Design the lid that closes a wafer alignment chamber and carries its optics. The chamber top, 280 x 400 mm, holds the seal, supports the lid round its rim and takes four M6 cap screws on 252 x 384. Nothing may overhang it.

Two window ports, from the lid's centre:
- Large, 111 behind: O-ring 44 x 3, PTFE ring 63.2 outside, glass 60 x 6, flange 152 with four M5 screws on a 132 circle, entering 10.5. A 32 mm beam passes.
- Small, 48 left and 4 behind: O-ring 25 x 3, PTFE ring 43.2, glass 40 x 5, flange 70 with four M4 on 56, entering 8.3. A 10 x 19 sensor lens looks through.

Flange screws sit at 45°. Each PTFE ring surrounds its O-ring and holds the glass 2.28 above their common floor, its top 0.5 below the flange.

Vacuum of 0.01 mbar below, air above, 15 to 60 °C. Sag under 0.2 mm, mass under 8 kg. 200 a year.

Air presses on the lid with up to 0.1 x 280 x 400 = 11.2 kN, and sag sets the thickness. As a plain plate held at its edges, 22 mm of aluminium sags 0.079 x 0.1 x 280⁴ / (69,000 x 22³) = 0.07 mm; 15 mm would sag 0.21. In 6061-T6 that weighs 28 x 40 x 2.2 x 2.7 g = 6.7 kg before pockets. Stainless steel would be 19.5 kg.

It is milled from plate on both sides and hard anodised, with the seal floors masked to keep their finish.

The pockets are 8.78 and 7.78 deep: ledge, glass and 0.5. They are 0.4 wider than the PTFE rings, as the larger, turned to size at 25 °C, grows 63.2 x 0.00013 x 35 = 0.29 mm by 60 °C. At 20 °C it may measure some 0.2 mm less, as PTFE jumps in size near there. Round each bore a 1.8 mm upstand stops the air pushing the O-ring inwards, and stays 0.48 below the glass. Bores of 40 and 22 clear the beam and the sensor's lens.

The flange threads are blind and outside the seals. The deepest drill goes 14.6 mm, leaving 7.4 of floor.

CAD program (CadQuery, mm):

```python
"""Lid."""

from math import cos, radians, sin
import cadquery as cq

PITCH = {2: 0.4, 2.5: 0.45, 3: 0.5, 4: 0.7, 5: 0.8}
CLEAR = {2: 2.4, 2.5: 2.9, 3: 3.4, 4: 4.5, 5: 5.5, 6: 6.6}


def four(x, y):
    return [(-x, -y), (x, -y), (x, y), (-x, y)]


def circle_of(pcd, count, start):
    angles = [radians(start + 360 * i / count) for i in range(count)]
    return [(pcd / 2 * cos(a), pcd / 2 * sin(a)) for a in angles]


LID_W, LID_L, LID_T = 280, 400, 22
LID_CORNER, LID_EDGE = 1, 0.5
LID_BOLTS = four(126, 192)  # for the chamber's ISO 4762 M6 screws
LID_SINK_D, LID_SINK_H = 11, 7  # depth
LID_THREAD = 13  # blind, outside the seals
LARGE = dict(at=(0, 111), bore=40, glass_d=60, glass_t=6, ring=44, m=5, screws=circle_of(132, 4, 45))
SMALL = dict(at=(-48, 4), bore=22, glass_d=40, glass_t=5, ring=25, m=4, screws=circle_of(56, 4, 45))
CORD = 3
SQUEEZE = 0.24
LEDGE_T = CORD * (1 - SQUEEZE)
UPSTAND_H = 1.8
GLASS_SUNK = 0.5
GLASS_PLAY = 0.2
CENTRING_WALL = 1.5
CENTRING_PLAY = 0.4


def drilled(m, thread):
    """Depth of the tap drill under a blind thread."""
    return thread + 2 * PITCH[m]


def centring_d(port):
    return port["glass_d"] + GLASS_PLAY + 2 * CENTRING_WALL


def pocket_d(port):
    return centring_d(port) + CENTRING_PLAY


def pocket_h(port):
    return LEDGE_T + port["glass_t"] + GLASS_SUNK


lid = (
    cq.Workplane("XY")
    .box(LID_W, LID_L, LID_T, centered=(True, True, False))
    .edges("|Z")
    .chamfer(LID_CORNER)
)
for port in (LARGE, SMALL):
    lid = (
        lid.copyWorkplane(cq.Workplane("XY", origin=(*port["at"], LID_T)))
        .cboreHole(port["bore"], pocket_d(port), pocket_h(port) - UPSTAND_H)
    )
lid = lid.faces("<Z or >Z").edges().chamfer(LID_EDGE)
lid = (
    lid.copyWorkplane(cq.Workplane("XY", origin=(0, 0, LID_T)))
    .pushPoints(LID_BOLTS)
    .cboreHole(CLEAR[6], LID_SINK_D, LID_SINK_H)
)
for port in (LARGE, SMALL):
    lid = (
        lid.copyWorkplane(cq.Workplane("XY", origin=(*port["at"], LID_T - pocket_h(port))))
        .circle(pocket_d(port) / 2)
        .circle(port["ring"] / 2)
        .cutBlind(UPSTAND_H)
    )
    m = port["m"]
    lid = (
        lid.copyWorkplane(cq.Workplane("XY", origin=(*port["at"], LID_T)))
        .pushPoints(port["screws"])
        .hole(m, LID_THREAD)
        .pushPoints(port["screws"])
        .hole(m - PITCH[m], drilled(m, LID_THREAD))
    )

result = lid
```
